This plate carries a robot arm along a track. x is from the carriage's front, y from the centre line, z from the underside of the track's base.

- Arm on z = 95, axis x = 238: four M8 at 45° and two 8 mm pins at y ±85, all on a 170 circle. 60 kg, plus 1,800 N along or 1,000 N across the track, 700 above.
- Four guide blocks, 48 wide, tops at z = 65, x = 184 and 292, y ±63; M6 on 35 × 35. Grease ports at x = 149.5 and 326.5.
- Drive plate, x 13–141, y ±86.5, z 70–80, shifts 1 mm across. M6 at x 44 and 132, y ±78; 8 mm pins at x = 128, y ±45. Screws push it from both sides at x = 24.
- Its 100 mm square gearbox, corners cut by 6 mm, rises at x = 66, y = 16.
- End walls, 12 thick: M6 at y ±78, z = 86. Below z = 69 the front one is 28 thick over y ±87.5. In a runaway, a shock absorber pushes either wall inward with 5,000 N at z = 44.
- Side covers below: M4 at y ±94, x 53, 173, 293.
- Flag, far side: M4 at x 226 and 250, z = 76.
- Carriage's earth screw, far side: M5 at x = 150, z = 82, its thread left bare.
- Optional: a riser on top, M6 at x 161, 238 and 315, y ±67; a cable chain on the far side, M6 at x 70 and 110, z = 87.

300 a year.

Many faces must agree with each other, so I mill it from 6061 plate, underside first. It is 322 × 200 × 32 mm.

Strength doesn't set the thickness. Along the track the arm brings 1,800 × 0.7 / 2 = 630 N m to each half of the plate; over its 200 mm width, less four screw heads and the pads, that is about 27 MPa. A runaway stop is harder on the front: beside the window the far strip, 32 × 15 mm with a 12 × 17 mm rib below, takes half of the 5,000 N some 40 mm off its middle. That is 100 N m, and about 55 MPa at the rib's M4 hole, against a yield of 240 MPa. The 32 mm gives the arm's M8 threads 18 mm and leaves room for a 17 mm deep pocket that holds the drive plate from below.

Pads 2 mm deep take the blocks. The near pad's outer edge is a shoulder for the master blocks; the far pad has 0.5 mm on each side. A 104 mm window, open at the front, gives the gearbox 2 mm at its sides and behind.

The drive plate's screw holes and pin slots are stretched across the track by 1 mm each way. The 8.05 mm pin slots keep it square while it shifts. Sunk grease nipples sit above the blocks' ports, outside the arm's foot.

The model, in CadQuery:

```python
"""Carriage plate."""

import math
import cadquery as cq

WIDTH = 200
HEIGHT = 95
PIN_GRIP = 0.02  # the seats of m6 dowels are reamed so much under size
SEAT_Z = 32
RAIL_Y = 63
FOLLOWER_GAP = 0.5  # the second rail and its blocks are free to be clocked parallel
BLOCK_W = 48
BLOCK_H = 33
BLOCK_BODY = 59
BLOCK_HOLES = 35
PORT_X = 5
PORT_D = 3
CARRIAGE_L = 346
APRON_T = 12
PLATE_Z, PAD_Z = 63, SEAT_Z + BLOCK_H
SKIRT_T = 10
SKIRT_Y = 89
BLOCK_X = (184, 292)
ARM_X, ARM_CIRCLE, ARM_THREAD, ARM_PIN_DEPTH = 238, 170, 18, 12  # 190 arm foot: 4 M8 and two 8 mm pins on a 170 circle
RISER_HOLES = [(ARM_X + x, y) for x in (-77, 0, 77) for y in (-67, 67)]
SPARE_HOLES = [(158, -12), (158, 12)]  # two M5 behind the gearbox
DRIVE_X, DRIVE_Y, WINDOW_GAP = 66, 16, 2
PUSH_X = 24
CHAIN_HOLES = [(70, 87), (110, 87)]  # on the far side, for the driver of an optional cable chain
BLOCK_SINK = 13
RISER_THREAD = 12
SMALL_THREAD = 12
SKIRT_SCREWS = (-120, 0, 120)
NIPPLE_H = 3
NIPPLE_THREAD = 9
MESH_Z = 70
MESH_T = 10
MESH_L = 128
MESH_TRAVEL = 1
MESH_X, POCKET_W, POCKET_R = APRON_T + 1, 176, 9
MESH_SCREWS = [(x, y) for x in (44, 132) for y in (-78, 78)]
MESH_SINK = 7
MESH_PINS, PIN_SLOT_W, PIN_SLOT_DEPTH = [(128, -45), (128, 45)], 8.05, 6.5  # pins in slots take the thrust and keep the drive plate square
BLOCK_SCREWS = [(x + i * BLOCK_HOLES / 2, y + j * BLOCK_HOLES / 2) for x in BLOCK_X for y in (-RAIL_Y, RAIL_Y) for i in (-1, 1) for j in (-1, 1)]
APRON_SCREWS = [(-78, 86), (78, 86)]
APRON_THREAD = 13
GEARBOX_Z = MESH_Z + MESH_T
GEARBOX_W = 100
FLAG_HOLES = [(-12, 76), (12, 76)]
EARTH_AT = (150, 82)
EARTH_THREAD = 17
PITCH = {3: 0.5, 4: 0.7, 5: 0.8, 6: 1, 8: 1.25}
CORE = {3: 2.5, 4: 3.3, 5: 4.2, 6: 5, 8: 6.8}
CLEAR = {3: 3.4, 4: 4.5, 5: 5.5, 6: 6.6, 8: 9}
SINK = {3: 6.5, 4: 8, 5: 10, 6: 11, 8: 15}


def drilled(body, face, points, d, depth):
    """Flat-bottomed holes into the body from a workplane on its face."""
    return body.copyWorkplane(face).pushPoints(points).hole(d, depth)


def tapped(body, face, points, size, depth):
    """Blind threads at the points, drilled three pitches deeper."""
    body = drilled(body, face, points, size, depth)
    return drilled(body, face, points, CORE[size], depth + 3 * PITCH[size])


def slab(x0, x1, y0, y1, z0, z1):
    return cq.Workplane("XY", origin=(x0, y0, z0)).box(x1 - x0, y1 - y0, z1 - z0, centered=False)


def rounded(length, width, y, z0, z1):
    """A block with round corners, centred on x = 0."""
    return (
        cq.Workplane("XY", origin=(0, y, z0))
        .box(length, width, z1 - z0, centered=(True, True, False))
        .edges("|Z")
        .fillet(POCKET_R)
    )


def circle_of(d, count=4, start=45):
    return [(d / 2 * math.cos(a), d / 2 * math.sin(a)) for a in (math.radians(start + 360 * k / count) for k in range(count))]


def facing(x, way):
    """A plane across the track at x: its y is up and its z points along way."""
    return cq.Workplane(cq.Plane(origin=(x, 0, 0), xDir=(0, way, 0), normal=(way, 0, 0)))


PADS = [(-RAIL_Y - BLOCK_W / 2, -RAIL_Y + BLOCK_W / 2 + FOLLOWER_GAP), (RAIL_Y - BLOCK_W / 2 - FOLLOWER_GAP, RAIL_Y + BLOCK_W / 2 + FOLLOWER_GAP)]
POCKET_END, WINDOW_W = MESH_X + MESH_L + 1, GEARBOX_W + 2 * WINDOW_GAP
ARM_HOLES = [(ARM_X + x, y) for x, y in circle_of(ARM_CIRCLE)]
ARM_PINS = [(ARM_X, -ARM_CIRCLE / 2), (ARM_X, ARM_CIRCLE / 2)]
SKIRT_SCREW_AT = [(CARRIAGE_L / 2 + x, side * (SKIRT_Y + SKIRT_T / 2)) for side in (-1, 1) for x in SKIRT_SCREWS]
FLAG_SCREW_AT = [(ARM_X + x, z) for x, z in FLAG_HOLES]
GREASE_AT = [(x + way * (BLOCK_BODY / 2 + PORT_X), y) for x, way in zip(BLOCK_X, (-1, 1)) for y in (-RAIL_Y, RAIL_Y)]
PUSH_Z = MESH_Z + MESH_T / 2

top = cq.Workplane("XY", origin=(0, 0, HEIGHT))
underside = cq.Workplane("YX", origin=(0, 0, PLATE_Z))  # takes (y, x)
far_side = cq.Workplane("ZX", origin=(0, WIDTH / 2, 0))  # takes (z, x)


def swapped(points):
    return [(b, a) for a, b in points]


plate = slab(APRON_T, CARRIAGE_L - APRON_T, -WIDTH / 2, WIDTH / 2, PLATE_Z, HEIGHT)
for y0, y1 in PADS:
    plate = plate.cut(slab(0, CARRIAGE_L, y0, y1, PLATE_Z, PAD_Z))
plate = plate.cut(rounded(2 * POCKET_END, POCKET_W, 0, PLATE_Z, GEARBOX_Z))
plate = plate.cut(rounded(2 * DRIVE_X + WINDOW_W, WINDOW_W, DRIVE_Y, GEARBOX_Z, HEIGHT))

for width, depth in ((SINK[6], MESH_SINK), (CLEAR[6], HEIGHT - GEARBOX_Z)):
    plate = plate.cut(
        cq.Workplane("XY", origin=(0, 0, HEIGHT))
        .pushPoints(MESH_SCREWS)
        .slot2D(2 * MESH_TRAVEL + width, width, 90)
        .extrude(-depth)
    )
plate = plate.cut(
    cq.Workplane("XY", origin=(0, 0, GEARBOX_Z))
    .pushPoints(MESH_PINS)
    .slot2D(2 * MESH_TRAVEL + PIN_SLOT_W, PIN_SLOT_W, 90)
    .extrude(PIN_SLOT_DEPTH)
)

plate = plate.copyWorkplane(top).pushPoints(BLOCK_SCREWS).cboreHole(CLEAR[6], SINK[6], BLOCK_SINK, HEIGHT - PAD_Z)
plate = tapped(plate, top, ARM_HOLES, 8, ARM_THREAD)
plate = drilled(plate, top, ARM_PINS, 8 - PIN_GRIP, ARM_PIN_DEPTH)
plate = drilled(plate, top, ARM_PINS, 7.8, ARM_PIN_DEPTH + 1)
plate = tapped(plate, top, RISER_HOLES, 6, RISER_THREAD)
plate = tapped(plate, top, SPARE_HOLES, 5, SMALL_THREAD)
plate = plate.copyWorkplane(top).pushPoints(GREASE_AT).cboreHole(PORT_D, SINK[6], NIPPLE_H, HEIGHT - PAD_Z)
plate = tapped(plate, top, GREASE_AT, 6, NIPPLE_H + NIPPLE_THREAD)
plate = tapped(plate, underside, swapped(SKIRT_SCREW_AT), 4, SMALL_THREAD)
for end in (facing(APRON_T, -1), facing(CARRIAGE_L - APRON_T, 1)):
    plate = tapped(plate, end, APRON_SCREWS, 6, APRON_THREAD)
plate = tapped(plate, far_side, swapped(FLAG_SCREW_AT), 4, SMALL_THREAD)
plate = drilled(plate, far_side, [(PUSH_Z, PUSH_X)], 6, WIDTH)  # through both walls of the pocket
plate = tapped(plate, far_side, swapped([EARTH_AT]), 5, EARTH_THREAD)
plate = tapped(plate, far_side, swapped(CHAIN_HOLES), 6, RISER_THREAD)

result = plate
```
